- Soft end stop for a robot's elbow, in both directions. It sits on a cast lug of the elbow, and a striker on the upper arm hits it.
- Datum: the joint's axis, and the elbow's side face, from which depth counts toward the arm.
- Lug: 18 mm wide with rough cast flanks, to 22 mm depth. Its milled end lies 101 mm from the axis and has an M5 thread, 10 mm deep, at 12 mm depth.
- Striker: its faces lie 26 mm either side of the lug's centre plane when they should touch. They cover 82 mm radius and beyond, from 4 mm depth outward.
- A drum of 78 mm radius lies inside; the arm begins at 33 mm depth.
- Crash about 83 J; the drive then pushes with up to 610 N·m.
- Grease and dust; 400 needed yearly.

The striker's faces fix the width at 52 mm. I make one cap that straddles the lug, so each flank serves one direction and the lug carries the push; the screw only holds the cap on.

The slot is 19.6 mm wide, 0.8 mm clear of each cast flank, which leaves 16.2 mm of plastic a side. The lug backs it only to 101 mm from the axis and to 22 mm depth, so striker and lug squeeze about 23 × 18 mm of it, or 6.7 cm³. At an assumed 14 J per cm³ that takes up 94 J, against 83 J. This leaves little to spare; a crash test must confirm it.

The middle of that patch gives the push a lever of 90 mm, so the drive pushes with 610/0.09 = 6.8 kN, about 16 MPa on the patch. Rubber grades would squash under that, so I use polyurethane of 60 Shore D.

It is milled from plate, because 400 a year hardly repay a mould. The M5 head sinks 5 mm into the end, with 4 mm of plastic beneath it.

The part in OpenSCAD (millimetres):

```openscad
// Elbow buffer. The joint's axis is the y axis, and the lug points to +z. The elbow's side face lies at y = -84; depth counts from there toward -y.

$fn = 96;
eps = 0.01;

CLEAR_5 = 5.5;

ELBOW_BUFFER_W = 52;
ELBOW_BUFFER_R = [79.5, 110];
ELBOW_BUFFER_Y = [-85, -110];
ELBOW_LUG_W = 18;
ELBOW_LUG_END = 101;
ELBOW_LUG_Y = -106;
LUG_PLAY = 0.8;   // beside a lug's cast flanks
BUFFER_SEAT = 4;  // polyurethane under the head of a buffer's screw
LUG_END = [0, -96, ELBOW_LUG_END];
ELBOW_BUFFER_BOTTOM = 68;
ELBOW_BUFFER_CORNER = 4;
ELBOW_BUFFER_EDGE = 2;
ELBOW_BUFFER_DEPTH = ELBOW_BUFFER_Y[0] - ELBOW_BUFFER_Y[1];

// A face that looks to the right side, -y; sketches on it read x, z.
module side(y) {
    translate([0, y, 0]) rotate([90, 0, 0]) children();
}

module oblong(u0, u1, v0, v1, r) {
    offset(r) offset(delta = -r)
        translate([u0, v0]) square([u1 - u0, v1 - v0]);
}

// A round post whose top edge is filleted.
module post(r, h, edge) {
    rotate_extrude()
        polygon(concat(
            [[0, 0], [r, 0]],
            [for (i = [0:24]) let (a = i * 90 / 24)
                [r - edge + edge * cos(a), h - edge + edge * sin(a)]],
            [[0, h]]
        ));
}

module elbow_buffer_body() {
    r = ELBOW_BUFFER_CORNER;
    side(ELBOW_BUFFER_Y[0])
        hull()
            for (x = [-ELBOW_BUFFER_W / 2 + r, ELBOW_BUFFER_W / 2 - r],
                 z = [ELBOW_BUFFER_BOTTOM + r, ELBOW_BUFFER_R[1] - r])
                translate([x, z, 0])
                    post(r, ELBOW_BUFFER_DEPTH, ELBOW_BUFFER_EDGE);
}

module elbow_buffer_pocket() {
    w = ELBOW_LUG_W / 2 + LUG_PLAY;
    side(ELBOW_BUFFER_Y[0] + eps)
        linear_extrude(ELBOW_BUFFER_Y[0] - ELBOW_LUG_Y + LUG_PLAY + eps)
            oblong(-w, w, 70, ELBOW_LUG_END, 2.6);
}

module elbow_buffer_hollow() {
    side(ELBOW_BUFFER_Y[0] + eps)
        cylinder(r = ELBOW_BUFFER_R[0], h = ELBOW_BUFFER_DEPTH + 2 * eps, $fn = 360);
}

module elbow_buffer_seat() {
    translate(LUG_END + [0, 0, BUFFER_SEAT])
        cylinder(d = 10, h = ELBOW_BUFFER_R[1] - ELBOW_LUG_END - BUFFER_SEAT + eps);
}

module elbow_buffer_hole() {
    translate(LUG_END - [0, 0, eps])
        cylinder(d = CLEAR_5, h = BUFFER_SEAT + 2 * eps);
}

difference() {
    elbow_buffer_body();
    elbow_buffer_pocket();
    elbow_buffer_hollow();
    elbow_buffer_seat();
    elbow_buffer_hole();
}
```
